Each arm of a folding quadrotor turns on a lower pivot, and we need the bearing for it: twenty a year.

Take the top face of the arm's printed fork as z 0, in mm. The fork is 6 thick and 14 wide, with a reamed 9.0 bore chamfered at the top. The body's flat printed underside is at z 1, and the bearing alone must hold that distance. A fixed stainless journal, 5.9 in diameter, comes down from the body through the fork, with a 7 mm washer at its lower end, 0.15 clear of the fork.

The arm swings through 170°, many times a flight, without lubrication. In flight the pivot sees 5.2 N upward and 12 N sideways. A hard landing gives 115 N upward and up to 190 N sideways. Too much play here shows up as wobble at the rotor.

It runs dry on steel and on printed plastic, which suits acetal. I turn the seat and bore in one chucking so that they are concentric, and face the thrust side in a second.

The seat is 9.08 mm, a press of 0.08 mm in the fork, with a 0.4 mm lead-in. The bore is 6.0 mm. Pressing in closes it by about 0.03 mm, which leaves some 0.07 mm of play on the journal.

A 1 mm flange sets the arm's height and takes the lift. At 11 mm across it stays within the fork's width and has 67 mm² of face, so a 115 N landing presses with 1.7 MPa. The bore runs through flange and seat, 7 mm in all. Sideways, 190 N over 5.9 × 7 mm is 4.6 MPa, which acetal stands for a moment. A small chamfer at the bore's lower end guides the journal in from below.

The part in build123d (millimetres):

```python
"""Pivot bush. Pressed into the lower fork; its flange takes lift and landing. z = 0 is under the flange."""

from build123d import *

LEAD_IN, MOUTH = 0.4, 0.3                      # chamfers on the seat's lower end, which is pressed in, and on the bore's, where the journal slides in
BODY_BOTTOM = 40
FORK_BOTTOM = 33
FORK_T = 6
FORK_TOP = FORK_BOTTOM + FORK_T
BUSH_BORE, BUSH_SEAT, BUSH_TIGHT = 6, 9, 0.08
BUSH_FLANGE_D, BUSH_FLANGE_T = 11, BODY_BOTTOM - FORK_TOP   # bears on the body, and alone sets the arm's height

bore, seat, flange = BUSH_BORE / 2, (BUSH_SEAT + BUSH_TIGHT) / 2, BUSH_FLANGE_D / 2
with BuildPart() as bush:
    with BuildSketch(Plane.XZ):
        Polygon((bore, -FORK_T), (seat - LEAD_IN, -FORK_T), (seat, LEAD_IN - FORK_T), (seat, 0), (flange, 0),
                (flange, BUSH_FLANGE_T), (bore, BUSH_FLANGE_T), align=None)
    revolve()
    chamfer(bush.edges().group_by(Axis.Z)[0].sort_by(SortBy.RADIUS)[0], MOUTH)

result = bush.part
```
